The rear wall of a portable record player has an opening for its sockets, and your part closes it and carries them. The wall is 9 mm thick and the opening 56 x 24 mm with 4 mm corners. Measure from its centre and from the wall's outer face.

The sockets are soldered to a board, 46 mm wide and 1.6 mm thick, that stands at right angles to the wall. Their axes are 6.5 mm above the board's upper face and should lie at the opening's mid-height. Across the opening they are at -15 mm (a power socket, flush with the board's edge) and at -1 and +15 mm (phono sockets, 8.3 mm barrels that project 9.5 mm from the edge). Between the phono sockets, at +7 mm, their body has a hole for a 2.9 mm screw.

The case is often stood on this wall, on rubber feet 10 mm high. Plugs go in with perhaps 30 N. 50,000 a year.

With the board's edge level with the wall, the phono barrels would project 9.5 mm, and the 10 mm feet give a little under load. So the panel has a well: the board's edge sits 5 mm inside the wall, and the barrels project 4.5 mm.

One ABS moulding, about 2 mm thick, does this. The well is 55.4 x 23.4 mm, with 0.3 mm of play all round in the opening, and its walls have 2° of draft. A flange of 86 x 32 mm covers the edge of the cut and takes a screw at 37 mm on either side, outside the opening.

Behind the well's floor two channels, 10 mm long, guide the board's edges in 1.8 mm slots and hold it square. They do not stop it from sliding inward, so a screw through the floor into the phono sockets' body takes the push of the plugs. The three socket holes are 10.5 mm across.

CAD program (CadQuery, mm):

```python
"""Jack panel."""

import math

import cadquery as cq

CLEAR = 3.4
JACK_OPENING = (56, 24, 4)
JACK_SCREW_X = 37
JACK_SINK = 5
SHELL = 2
BOARD_T = 1.6
AXIS_H = 6.5
JACK_BOARD = (46, 34)
JACK_BOARD_Y = -8
DC_X = -15
PHONO_X = 7
PHONO_PITCH = 16
SOCKET_WAY = 10.5
GUIDE_L = 10
GUIDE_TAPER = 0.6


def rounded(length, height, radius):
    """A rectangle with rounded corners."""
    return cq.Sketch().rect(length, height).vertices().fillet(radius)


def jack_well(inset, top):
    """The sunk middle of the jack panel: its outside (0) or its hollow (the wall's thickness)."""
    length, height, radius = JACK_OPENING
    return (
        cq.Workplane("XY", origin=(0, 0, top))
        .placeSketch(rounded(length - 0.6 - 2 * inset, height - 0.6 - 2 * inset, radius - inset))
        .extrude(inset - JACK_SINK - top, taper=2)
    )


axis, edge = JACK_BOARD_Y + BOARD_T + AXIS_H, JACK_BOARD[0] / 2
board_y = JACK_BOARD_Y + BOARD_T / 2

panel = (
    cq.Workplane("XY")
    .placeSketch(rounded(2 * JACK_SCREW_X + 12, JACK_OPENING[1] + 8, 4))
    .extrude(SHELL, taper=5)
    .union(jack_well(0, 0))
    .cut(jack_well(SHELL, SHELL))
)

# two channels guide the board
guides = (
    cq.Workplane("XY", origin=(0, board_y, -JACK_SINK))
    .pushPoints([(-edge - 0.3, 0), (edge + 0.3, 0)])
    .rect(3.6, 5.2)
    .extrude(-GUIDE_L, taper=GUIDE_TAPER)
)
# the slot for the board widens towards the channels' free ends
flare = 2 * GUIDE_L * math.tan(math.radians(GUIDE_TAPER))
slot = (
    cq.Workplane("XY", origin=(0, board_y, -JACK_SINK - GUIDE_L))
    .rect(2 * edge + 0.4 + flare, BOARD_T + 0.2 + flare)
    .extrude(GUIDE_L, taper=GUIDE_TAPER)
)
panel = panel.union(guides.cut(slot))

for d, xs in (
    (CLEAR, (-JACK_SCREW_X, JACK_SCREW_X)),
    (SOCKET_WAY, (DC_X, PHONO_X - PHONO_PITCH / 2, PHONO_X + PHONO_PITCH / 2)),
    (3.2, (PHONO_X,)),
):
    panel = panel.cut(
        cq.Workplane("XY")
        .pushPoints([(x, 0 if d == CLEAR else axis) for x in xs])
        .circle(d / 2)
        .extrude(20, both=True)
    )

result = panel
```
